This piece holds a round wiping cloth on its carrier ring, on a window cleaning robot whose pads turn at 70 rpm on wet glass. Heights are from the glass. It is sewn to the edge of the cloth's face, 145 mm across and 1.5 mm thick. It must wrap round the ring's rim, 140 mm across and up to 6.9 mm high, and lie on ribs that slope from radius 68 mm at 7.2 mm high to radius 56 mm at 12.4 mm. The robot's underside passes overhead at 19 mm, with a keel that comes down to 11.5 mm at radius 69 mm and to 9.2 mm over the pad's edge at radius 72.5 mm, and the next pad's edge is 5 mm away. Users pull the cloth off the ring to wash it. We need 120,000 a year.

It has to stretch over the rim, then grip behind it without a cord or clip. I use stretch microfibre 1.5 mm thick, set over a former so that it keeps its curved section. From the sewn edge at radius 72.5 mm it rises and turns inward to an opening 114 mm across. To pass the 140 mm rim that opening stretches by 140/114, or 23%, and then closes over the ribs. The inside follows the ribs' slope with a few tenths of a millimetre to spare, so they hold it in shape. Its top edge ends 14.1 mm from the glass, which leaves 4.9 mm under the robot's body. It keeps to the cloth's own 145 mm within about 0.1 mm, so the gap to the next pad stays at about 5 mm.

The model, in CadQuery:

```python
"""Cloth hem."""

import cadquery as cq

PAD_R = 72.5
CLOTH_T = 1.5
HEM_T = 1.5
HEM = [(PAD_R, CLOTH_T), (72.2, 4.6), (70.6, 7.4), (66, 10.9), (57, 14.1)]  # r, z
HEM_INSIDE = [(PAD_R - HEM_T, CLOTH_T), (70.75, 4.2), (69.5, 6.4), (65.3, 9.6), (57, 12.6)]

hem = (
    cq.Workplane("XZ")
    .moveTo(*HEM[0])
    .spline(HEM[1:], includeCurrent=True)
    .lineTo(*HEM_INSIDE[-1])
    .spline(HEM_INSIDE[-2::-1], includeCurrent=True)
    .close()
    .revolve(360, (0, 0, 0), (0, 1, 0))
)

result = hem
```
